An aluminium thumb lever ends in a bare tip under a soft silicone skin. Give that tip a rounded body, so that the skin isn't cut and the thumb grips well against two fingers.

The lever is 7 mm thick. Toward its end it tapers over 7.1 mm from 2.8 to 1.8 mm half width, and a round tip follows. The two fingers opposite have round tips, 8.3 mm across and 17.6 mm apart between centres. The middle between them lies 1.35 mm from the lever's middle plane, toward the index finger. Each finger is an aluminium lever 4 mm thick and about 10 mm deep, free over some 50 mm. The thumb should settle between the fingers and must not slip through, even with the skin off. A stop in the hand, just past the pinch, keeps the bare pads from meeting.

The skin leaves about 15 mm across where the taper begins and 13 mm at 10 mm further on. The pinch presses with 100 N. One for each hand, 30 a year.

Between the finger tips there is 17.6 - 8.3 = 9.3 mm. I make the thumb's round end 11 mm across: it beds into that notch and is 1.7 mm wider than the gap. With the skin off, that alone wouldn't hold it. A finger gives 0.85 mm sideways at 3 x 71,000 x 53 / 50³ x 0.85 = 77 N, and the thumb, wedged in with 100 N, pushes each finger aside with at least one and a half times the force needed at every point on the way, even with a friction of 0.3. It is the hand's stop that keeps the bare thumb from slipping through. Toward its mouth the body widens to 13 mm, which nearly fills the skin without stretching it.

The lever isn't in line with the notch, so the pocket sits 1 mm off the pad's centre and the pad moves that far toward the middle. The rest, 0.35 mm, the soft skin takes up. The pad fits the lever either way round, so glue it on with its thicker wall toward the index finger.

The pocket copies the lever's tapered end with 0.15 mm of play on its sides for glue, and the lever's tip meets its bottom, which sets the pad's place. The 100 N presses the pad onto the lever, so the glue only keeps it from coming off.

An odd pocket in a round body prints easily in nylon powder. The offset costs wall, and that sets the size of the round end: nylon powder needs about 0.7 mm, and an end 10 mm across would leave only about 0.45 mm at one corner of the pocket, 0.25 mm short. With 11 mm there is 0.78 mm. That is still the thinnest wall and the place to watch for cracks. The end fits the skin, and the bare pads stay about 0.5 mm apart at the hand's stop.

The part in build123d (millimetres):

```python
"""Thumb pad. It closes into the notch between the two finger pads, and is wider than the gap between them.

X runs along the pad's axis toward the tip, from where the lever's taper begins. Z points toward the index finger;
the lever's middle plane lies at z = -1.
"""

import math
from build123d import *

SECTOR_T = 7


def toward(start, length, angle):
    return start[0] + length * math.cos(math.radians(angle)), start[1] + length * math.sin(math.radians(angle))


THUMB_AT = (25.5, -20.5)
THUMB_LEVER = [(*THUMB_AT, 6.5), (31, -40, 5.7), (40.6, -52.7, 5.4), (46.6, -59.1, 4.2), (51.5, -63.3, 2.8), (57, -67.8, 1.8)]
THUMB_PAD = (6.5, 5.5, 10.3, 1)  # the round end's 5.5 leaves a wall of 0.78 at the pocket's corner
PAD_PLAY = 0.15


def web(a, b):
    """Corners of the web between two circles (x, y, radius), tangent to both."""
    way = math.degrees(math.atan2(b[1] - a[1], b[0] - a[0]))
    side = math.degrees(math.acos((a[2] - b[2]) / math.dist(a[:2], b[:2])))
    return [toward(c, c[2], way + s * side) for c, s in ((a, -1), (b, -1), (b, 1), (a, 1))]


def hull(a, b):
    """Two circles (x, y, radius) and the web between them."""
    with BuildSketch() as outline:
        Polygon(*web(a, b), align=None)
        for x, y, r in (a, b):
            with Locations((x, y)):
                Circle(r)
    return outline.sketch


spine = THUMB_LEVER
sizes = THUMB_PAD
thick = SECTOR_T

mouth, end, long, beside = sizes
with BuildPart() as thimble:
    with BuildSketch():
        add(hull((0, 0, mouth), (long, 0, end)))
        Rectangle(2 * long, 2 * mouth, align=(Align.MIN, Align.MIN), mode=Mode.INTERSECT)
    revolve(axis=Axis.X)
    with BuildSketch(Plane.XY.offset(-beside)):
        add(hull((0, 0, spine[-2][2] + PAD_PLAY), (math.dist(spine[-2][:2], spine[-1][:2]) - PAD_PLAY, 0, spine[-1][2] + PAD_PLAY)))
    extrude(amount=thick / 2 + PAD_PLAY, both=True, mode=Mode.SUBTRACT)

result = thimble.part
```
